Background: a robot's thin mast has to look substantial, so that people in a corridor notice it. This part clothes a length of it.

1. It fills 293 mm of height between two rings that are 61 mm across.
2. It is at least 100 mm across for most of its length, rounded, with no edge that catches clothes.
3. The mast is a 40 mm tube on its axis. At each end a soft bush centres the part: plug 46.5 mm across and 9 mm long, pressed in, with a 52 mm flange outside. The flange is 1 mm thick and lies in a recess of the ring, 53 mm across and 1 mm deep.
4. It carries the covers above it, about 4 N, and a 0.5 kg accessory strapped round it.
5. Trolleys and hands knock it. It is renewed when scuffed, so it should be cheap and coloured right through.
6. 2,000 a year.

A closed, light, hollow body with narrow ends is what blow moulding makes in one shot, without a seam to join. Two injection-moulded halves would need a costlier tool and a joint along the mast. I use HDPE coloured in the mass: it takes knocks without cracking, and scratches show the same colour.

The body is 115 mm across with a wall of 2.5 mm. Its ends are parts of a sphere of the same diameter, so the outline runs smoothly into the cylinder. They stop at flats about 58 mm across, which stand on the 61 mm rings.

Both ends are bored to 46 mm after moulding. That gives the bushes 0.5 mm of squeeze on the diameter and puts both bores on one line, which a blown neck would not hold closely enough.

The part in FreeCAD (millimetres):

```python
"""Long capsule."""

import math
import FreeCAD as App
import Part
from FreeCAD import Vector

COVER_D, COVER_WALL, COVER_BORE = 115, 2.5, 46
LONG_CAPSULE = 293
BALL = 99


def cover_body(length, inset=0):
    """A capsule whose spherical ends are each half of BALL high."""
    r, end = COVER_D / 2 - inset, BALL / 2 - inset
    flat, low, high = math.sqrt(r * r - end * end), BALL / 2, length - BALL / 2
    half = math.asin(end / r) / 2
    x, rise = r * math.cos(half), r * math.sin(half)

    ends = Part.makePolygon([
        Vector(flat, 0, inset),
        Vector(0, 0, inset),
        Vector(0, 0, length - inset),
        Vector(flat, 0, length - inset),
    ])
    top = Part.Arc(Vector(flat, 0, length - inset), Vector(x, 0, high + rise), Vector(r, 0, high))
    side = Part.LineSegment(Vector(r, 0, high), Vector(r, 0, low))
    bottom = Part.Arc(Vector(r, 0, low), Vector(x, 0, low - rise), Vector(flat, 0, inset))
    profile = Part.Wire(ends.Edges + [top.toShape(), side.toShape(), bottom.toShape()])
    return Part.Face(profile).revolve(Vector(0, 0, 0), Vector(0, 0, 1), 360)


length = LONG_CAPSULE

cover = cover_body(length)
cover = cover.cut(cover_body(length, COVER_WALL))
cover = cover.cut(Part.makeCylinder(COVER_BORE / 2, length))

result = cover
Part.show(result)
```
